The chest cover of an exhibition robot ends below in an arch. On its left side we want a bit of bright metal to show behind that edge, as if structure continued there. It carries nothing.

The only thing to hold it is the M4 screw that fastens the cover to a hexagon stand-off, 7 mm across flats. With the screw as origin, x to the figure's left and y up, the arch's edge passes about (-22, -29), (-16, -32) and (0, -39). The cover's inner pad is 12 mm across at the screw, and its seat can be set forward to suit whatever lies under it. Indoors; one a year.

Since the screw is there already, the piece can be a thin plate trapped between stand-off and cover. I laser-cut it from 1.5 mm steel. That is stiff enough for something unloaded, and moves the cover's seat forward by no more than 1.5 mm. Zinc plating gives the bright face.

Round the 4.5 mm hole the radius is 7 mm, so the stand-off's end is fully covered. From there the plate widens downward to a straight lower edge at y = -41, between x = -26 and x = 4, with 4 mm corner radii.

The arch climbs toward the middle of the chest, so the visible strip grows from about 2 mm under the screw to some 12 mm at the inner end. One screw leaves the tab free to turn, so it is held straight while the screw is tightened.

The part in CadQuery (millimetres):

```python
"""Chest tab."""

import math
import cadquery as cq

TAB_T, TAB_FOOT = 1.5, (-22, -37)  # a bright tab under the left screw backs the rib arch, and shows below it


def polar(r, angle):
    return r * math.cos(math.radians(angle)), r * math.sin(math.radians(angle))


def hull(*circles):
    """The taut outline round circles (x, y, radius), given anticlockwise."""
    corners = []
    for (x0, y0, r0), (x1, y1, r1) in zip(circles, circles[1:] + circles[:1]):
        out = math.degrees(math.atan2(y1 - y0, x1 - x0) - math.acos((r0 - r1) / math.hypot(x1 - x0, y1 - y0)))
        for x, y, r in ((x0, y0, r0), (x1, y1, r1)):
            dx, dy = polar(r, out)
            corners.append((x + dx, y + dy))
    outline = cq.Workplane("XY").moveTo(*corners[0])
    for k in range(len(circles)):
        outline = outline.lineTo(*corners[2 * k + 1]).tangentArcPoint(
            corners[(2 * k + 2) % len(corners)], relative=False
        )
    return outline.close()


def make_chest_tab():
    x, y = TAB_FOOT
    return hull((0, 0, 7), (x, y, 4), (0, y, 4)).moveTo(0, 0).circle(4.5 / 2).extrude(TAB_T)


result = make_chest_tab()
```
